A crossed roller bearing carries the turning head of a wafer robot. Its outer ring, split into two halves, has to be held down in an aluminium housing. Heights are from the bearing's upper face.
- Outer ring: 150 mm outside; its face reaches in to 125 mm.
- The housing's face around it lies 0.2 mm lower, in a round well of 186 mm.
- A turning flange of 124 mm stands in the middle, from 2 to 11 mm up.
- A turning pulley of 142 mm starts at 11 mm, and a belt passes over the well at 13.5 mm. Nothing may touch either.
- Tilting moment up to 100 N m, either way.
- Clean area, indoor air; 60 a year.

The split bearing ring needs even pressure all round, so the clamp is one closed ring. It is turned from aluminium 6061-T6 in two chuckings, and the holes are milled afterwards.

It measures 136 inside, 180 outside and 8 mm thick. It covers the outer 7 mm of the bearing's face, stays 6 mm clear of the turning flange and drops into the well with 3 mm to spare. Because the housing's face is 0.2 mm lower, the ring meets the bearing first. The screws pull 8 mm outside the bearing, though, and tip the ring's section. At about 1.1 kN a screw it has turned by 12 x 8 x 1080 x 8 / (2 pi x 69000 x 8^3 x ln(180/136)) = 0.0133 rad, which brings the rim, 15 mm outside the bearing's edge, down by 0.2 mm onto the housing. From then on both carry the ring.

Eight M5 screws on a 166 mm circle pull it down. With the rim on the housing, 7 mm beyond the screws, at least 7/15 of their pull stays on the bearing: 1.9 kN a screw at a preload of 4 kN. The tilting moment lifts the bearing's edge with at most 4 x 100 / (8 x 0.15) = 333 N a screw, so the bearing stays clamped. Levered about the rim, that adds at most 333 x 15 / 7 = 714 N to one screw, little against an M5's preload. The heads sit in 5 mm counterbores, flush with the top, so 3 mm remains between ring and pulley everywhere. That leaves 3 mm of metal under each head.

CAD program (build123d, mm):

```python
"""Outer clamp ring, in its place on the turn axis: the bearing's upper face lies at z = 42."""

import math
from typing import NamedTuple
from build123d import *

PITCH = {3: 0.5, 4: 0.7, 5: 0.8, 6: 1, 8: 1.25, 12: 1.75, 16: 2}
CLEARANCE = {3: 3.4, 4: 4.5, 5: 5.5, 6: 6.6, 8: 9, 12: 13.5}
COUNTERBORE = {3: 6.5, 4: 8, 5: 9.5, 6: 11, 8: 15}
DRILL_POINT = 140
DOWN = (0, 0, -1)
CUT = Mode.SUBTRACT
ON = (Align.CENTER, Align.CENTER, Align.MIN)


class Screws(NamedTuple):
    """Like screws: where their heads bear, the way they point, and the grip up to the tapped face."""
    head: str
    d: int
    length: float
    way: tuple
    at: list
    grip: float

    def moved(self, *frames):
        way = (Location((0, 0, 0), frames[0].orientation) * Pos(self.way)).position
        return self._replace(way=tuple(way), at=[tuple((f * Pos(p)).position) for f in frames for p in self.at])

    def side(self, axis, s):
        """Those that lie toward s on an axis."""
        return self._replace(at=[p for p in self.at if p["xyz".index(axis)] * s > 0])

    def places(self, along=0):
        return [Location(Plane(Vector(p) + Vector(self.way) * along, z_dir=self.way)) for p in self.at]

    def threads(self, depth):
        return [{"male": False, "d": self.d, "pitch": PITCH[self.d], "from": tuple(a.position), "to": tuple(b.position)}
                for a, b in zip(self.places(self.grip), self.places(self.grip + depth))]


def polar(r, angle, z=0):
    return r * math.cos(math.radians(angle)), r * math.sin(math.radians(angle)), z


def circle(d, count, z, start=0):
    return [polar(d / 2, start + 360 * k / count, z) for k in range(count)]


BEARING_Z = (22, 42)
SHOULDER_D = 136
OUTER_RING_D = 180
OUTER_RING_T = 8
OUTER_RING_SCREWS = Screws("Cap", 5, 12, DOWN, circle(166, 8, BEARING_Z[1] + 3, 22.5), 3)


def turned(profile, mode=Mode.ADD):
    """A body of revolution about z from (diameter, z) points."""
    with BuildSketch(Plane.XZ, mode=Mode.PRIVATE) as half:
        Polygon(*[(d / 2, z) for d, z in profile], align=None)
    revolve(half.sketch, Axis.Z, mode=mode)


def holes(places, d, depth, point=False):
    with Locations(*places):
        Cylinder(d / 2, depth, align=ON, mode=CUT)
        if point:
            with Locations((0, 0, depth)):
                Cone(d / 2, 0, d / 2 / math.tan(math.radians(DRILL_POINT / 2)), align=ON, mode=CUT)


def clearance(*patterns, sunk=0):
    for p in patterns:
        holes(p.places(), CLEARANCE[p.d], p.grip)
        if sunk:
            holes(p.places(-sunk), COUNTERBORE[p.d], sunk)


def ring_profile(inside, outside, low, high, edge=0.4):
    return [(inside + 2 * edge, low), (outside - 2 * edge, low), (outside, low + edge), (outside, high - edge), (outside - 2 * edge, high), (inside + 2 * edge, high), (inside, high - edge), (inside, low + edge)]


OUTER_RING_PROFILE = ring_profile(SHOULDER_D, OUTER_RING_D, BEARING_Z[1], BEARING_Z[1] + OUTER_RING_T)

with BuildPart() as ring:
    turned(OUTER_RING_PROFILE)
    clearance(OUTER_RING_SCREWS, sunk=OUTER_RING_T)

result = ring.part
```
